Needed 300 times a year: the visible front of the upright wall of a pipetting robot, which hides the sideways drive. Heights count from the base that it stands on, x from the middle. A rim that becomes one piece with it, 450 wide outside with its top at 311 and R30 top corners, meets its back; its sides reach 9 below the panel's foot. Two lugs of the arm pass through it and travel ±150: both are 22 wide, one from 204 to 212 high, the other from 243 to 260 with ribbon cables up to 265 on top. A 42 mm square motor, centred at x = -172 and 102 to 142 high, stands 4.85 behind the panel's front face, and the panel is lowered past it with at least 2.5 of air. Users may lean on it with 50 N, and it is wiped with disinfectant.

The two slots decide the thickness. They are 326 long, 2 more than the lugs need at each end, and leave a strip only 27 high between them. Pushed with 50 N in the middle, that strip bends 0.9 in 4 mm sheet if its ends are held rigid. The sheet beside the slots yields too, so reckon with about twice that, which still clears the arm's plug 3.5 behind the sheet; in 2 mm sheet it would be eight times as much.

So it is 4 mm 5052, which welds well to the rim, laser cut and then milled for two details. One is a pocket 2 deep in the back, open at the bottom, which gives the motor 2.85 of air while the panel comes down over it. The other is a 3.5 chamfer round the front edge, where hands and cloths pass. The slots are 241 to 268 and 199 to 214 high, with R5 corners. White powder coat covers the welded assembly.

CAD program (build123d, mm):

```python
"""Wall panel. z = 0 lies 248 above the base that it stands on; the front face is at y = 0 and the back at y = 4."""

from build123d import *

ARM_Z = 276
FOOT_H = 18
WIDTH = 450
BASE_T = 10
DECK_Z = FOOT_H + BASE_T
WALL_TOP = 63
WALL_R = 30
PANEL_T = 4
WALL_CHAMFER = 3.5
WALL_FOOT = DECK_Z - ARM_Z
WALL_SLOTS, WALL_SLOT_L, WALL_SLOT_R = ((-7, 20), (-49, -34)), 326, 5
X_BELT_Z = -90
X_MOTOR_X = -172
X_MOTOR_RELIEF, X_RELIEF_DEEP = (X_MOTOR_X - 26, X_MOTOR_X + 26, WALL_FOOT - 10, X_BELT_Z), 2  # in the panel's inside, open below


def patch(u0, u1, v0, v1, radius=0, mode=Mode.ADD):
    """A rectangle between its edges, in the sketch at hand."""
    with Locations(((u0 + u1) / 2, (v0 + v1) / 2)):
        if radius:
            RectangleRounded(abs(u1 - u0), abs(v1 - v0), radius, mode=mode)
        else:
            Rectangle(abs(u1 - u0), abs(v1 - v0), mode=mode)


def upright(y):
    """The sketch plane (x, z) at y; it extrudes toward the front."""
    return Plane.XZ.offset(-y)


def wall_outline(inset, foot):
    with BuildSketch() as outline:
        patch(inset - WIDTH / 2, WIDTH / 2 - inset, foot, WALL_TOP - inset)
        fillet(outline.vertices().group_by(Axis.Y)[-1], WALL_R - inset)
    return outline.sketch


with BuildPart() as panel:
    with BuildSketch(upright(PANEL_T)):
        add(wall_outline(0, WALL_FOOT))
    extrude(amount=PANEL_T)
    chamfer([e for e in panel.edges().group_by(Axis.Y)[0] if e.center().Z > WALL_FOOT + 1], WALL_CHAMFER)
    with BuildSketch(upright(PANEL_T)):
        for low, high in WALL_SLOTS:
            patch(-WALL_SLOT_L / 2, WALL_SLOT_L / 2, low, high, WALL_SLOT_R)
    extrude(amount=PANEL_T, mode=Mode.SUBTRACT)
    with BuildSketch(upright(PANEL_T)):  # passes the X motor
        patch(*X_MOTOR_RELIEF, 8)
    extrude(amount=X_RELIEF_DEEP, mode=Mode.SUBTRACT)

result = panel.part
```
